Splash and dust must stay out of the two elbow bearings of a packing robot (IP54). Each bearing sits in a 55 mm bore (54.99 as made) in an ear of the aluminium elbow housing. Your part closes the bore's outer end.

Measured from the ear's outer face, on the bore's axis: the ear is at least 84.8 mm across there, and a pivot pin's head stays at least 7 mm below the face. The pin does not turn with the ear, so nothing may touch it. The cap carries no load. It comes off only when the elbow is taken apart. Two per robot, 3,000 a year.

With no load to carry, the cap needs no screws: it is pressed in. Its plug is 55.08 mm across, 0.09 mm over the bore. It is aluminium like the housing, so the fit stays much the same when the elbow warms up. It is round and simple, and turned from bar.

The plug goes 6 mm deep, the first millimetre as a lead-in. That leaves at least 1 mm to the pin's head. A flange 84 mm across and 6 mm thick stops it on the ear's face and covers the joint to just inside the ear's edge. Its rim is rounded by 4 mm.

A plain disc couldn't be drawn off again without damage: the fit holds it with about 4 kN, and the flange leaves no edge to pull on. So two M6 threads go right through the flange, opposite each other on a 68 mm circle; screws turned into them push against the ear's face, with about 2 kN each, and lift the cap out. The threads end on that face 3.5 mm outside the bore, so the press fit still keeps splash and dust from the bearing.

The part in build123d (millimetres):

```python
"""Elbow cap. z runs outward along the bore's axis; the ear's outer face lies at z = 106 (EAR_OUT)."""

import math
from build123d import *

def polar(r, angle, about=(0, 0)):
    return about[0] + r * math.cos(math.radians(angle)), about[1] + r * math.sin(math.radians(angle))


CENTRE = (0, 0)
PRESS = 0.04
LEAD_IN = 0.5
BIG_KEY, LOW_KEY, SMALL_KEY, TINY_KEY = (8, 7, 18, 4), (8, 5, 16, 3.1), (4, 4, 8, 2.5), (3, 3, 8, 1.8)  # DIN 6885: b, h, l, seat depth
CROWN_KEY, PINION_KEY, SPINDLE_KEY = ((5, 5, long, 3) for long in (14, 18, 25))
EAR_OUT = 106


def point(axis, spot, level):
    u, v = spot
    return Vector({"X": (level, u, v), "Y": (u, level, v), "Z": (u, v, level)}[axis])


def facing(axis, spot, level, way=1):
    return Plane(point(axis, spot, level), x_dir=point(axis, (1, 0), 0), z_dir=point(axis, CENTRE, way))


def boss(axis, spots, d, a, b, mode=Mode.ADD):
    add([Solid.make_cylinder(d / 2, abs(b - a), facing(axis, spot, a, b - a)) for spot in spots], mode=mode)


def bore(axis, spots, d, a, b, lead=0):
    """A hole, with a lead-in chamfer at its mouth if it is a seat."""
    boss(axis, spots, d, a, b, Mode.SUBTRACT)
    if lead:
        add([Solid.make_cone(d / 2 + lead, d / 2, lead, facing(axis, spot, a, b - a)) for spot in spots], mode=Mode.SUBTRACT)


def block(x0, x1, y0, y1, z0, z1, mode=Mode.ADD):
    add(Solid.make_box(abs(x1 - x0), abs(y1 - y0), abs(z1 - z0), Plane((min(x0, x1), min(y0, y1), min(z0, z1)))), mode=mode)


def spun(profile, plane=Plane.XY, mode=Mode.ADD):
    """Revolves corners (radius, level) about the plane's normal; a third number rounds that corner."""
    with BuildSketch(Plane.XZ) as section:
        Polygon(*[p[:2] for p in profile], align=None)
        for r, z, size in (p for p in profile if len(p) == 3):
            fillet(section.vertices().sort_by_distance((r, z, 0))[0], size)
    add(plane * Solid.revolve(section.sketch.face(), 360, Axis.Z), mode=mode)


def flank(module, count, shift, backlash):
    """Radius and half angle of an involute tooth, from root to tip; 20 degrees pressure angle."""
    pitch, lean = module * count / 2, math.radians(20)
    base, root, tip = pitch * math.cos(lean), pitch - module * (1.25 - shift), pitch + module * (1 + shift)
    half = (module * (math.pi / 2 + 2 * shift * math.tan(lean)) - backlash) / (2 * pitch) + math.tan(lean) - lean
    start = max(base, root)
    radii = [root] * (root < base - 0.05) + [start + (tip - start) * share for share in (0, 0.15, 0.4, 0.7, 1)]
    return [(r, math.degrees(half - math.tan(math.acos(min(base / r, 1))) + math.acos(min(base / r, 1)))) for r in radii]


def tip(gear):
    return gear[0] * (gear[1] + 2 + 2 * gear[2])


def toothed_span(profile, gear):
    levels = [p[1] for p in profile if p[0] > tip(gear) / 2 - LEAD_IN - 0.01]
    return min(levels), max(levels)


def toothed(profile, gear):
    """Hub and web from the profile, and the rim with its teeth round them; a tooth stands on +x."""
    side, step, (a, b) = flank(*gear), 360 / gear[1], toothed_span(profile, gear)
    root, edges = side[0][0], []
    for k in range(gear[1]):
        rise, fall = ([polar(r, step * k + way * h) for r, h in side] for way in (-1, 1))
        for line in (rise, fall):
            edges += [Edge.make_three_point_arc(*line[-5:-2]), Edge.make_three_point_arc(*line[-3:]), *(Edge.make_line(p, q) for p, q in zip(line[:-5], line[1:]))]
        edges += [Edge.make_line(rise[-1], fall[-1]), Edge.make_line(fall[0], polar(root, step * (k + 1) - side[0][1]))]
    inside = sum(sorted(p[0] for p in profile if p[0] < root)[-1:] + [root]) / 2 - 0.05
    spun([(min(r, inside), z) if a <= z <= b else (r, z) for r, z in profile])
    add(Pos(0, 0, a) * Solid.extrude(Face(Wire(edges), [Wire.make_circle(inside - 0.05)]), (0, 0, b - a)))


def keyway_top(key, d):
    return d / 2 + key[1] - key[3] + 0.3


def keyway(key, d, a, b):
    block(0, keyway_top(key, d), -key[0] / 2, key[0] / 2, a, b, Mode.SUBTRACT)


def keyseat(key, d, level):
    with BuildSketch(Plane.YZ.offset(d / 2 - key[3])) as slot:
        with Locations((0, level)):
            SlotOverall(key[2], key[0], rotation=90)
    extrude(slot.sketch, key[1], mode=Mode.SUBTRACT)


ELBOW_CAP = [(0, EAR_OUT - 6), (27, EAR_OUT - 6), (27.5 + PRESS, EAR_OUT - 5), (27.5 + PRESS, EAR_OUT), (42, EAR_OUT), (42, EAR_OUT + 6, 4), (0, EAR_OUT + 6)]
KEYSEATS = {"slow": (BIG_KEY, 30, 186), "fast": (BIG_KEY, 25, 161), "counter": (TINY_KEY, 10, 33.5), "hollow rear": (LOW_KEY, 25, 73.5), "hollow front": (LOW_KEY, 25, 603.5),
            "inner rear": (SMALL_KEY, 12, 47), "inner front": (SMALL_KEY, 12, 619.5), "bevel": (PINION_KEY, 15, 139.5), "crown": (CROWN_KEY, 15, 62.5), "spindle": (SPINDLE_KEY, 17, 26.5)}
CAP_JACKS = [polar(34, a) for a in (0, 180)]  # M6 threads through the flange: screws in them push on the ear's face and lift the cap out
profile = ELBOW_CAP
gear = None
way = None
seats = ()
holes = [(CAP_JACKS, 6, EAR_OUT, EAR_OUT + 6)]

with BuildPart() as piece:
    if gear:
        toothed(profile, gear)
    else:
        spun(profile)
    if way:
        keyway(*KEYSEATS[way][:2], min(p[1] for p in profile), max(p[1] for p in profile))
    for name in seats:
        keyseat(*KEYSEATS[name])
    for hole in holes:
        bore("Z", *hole)

result = piece.part
```
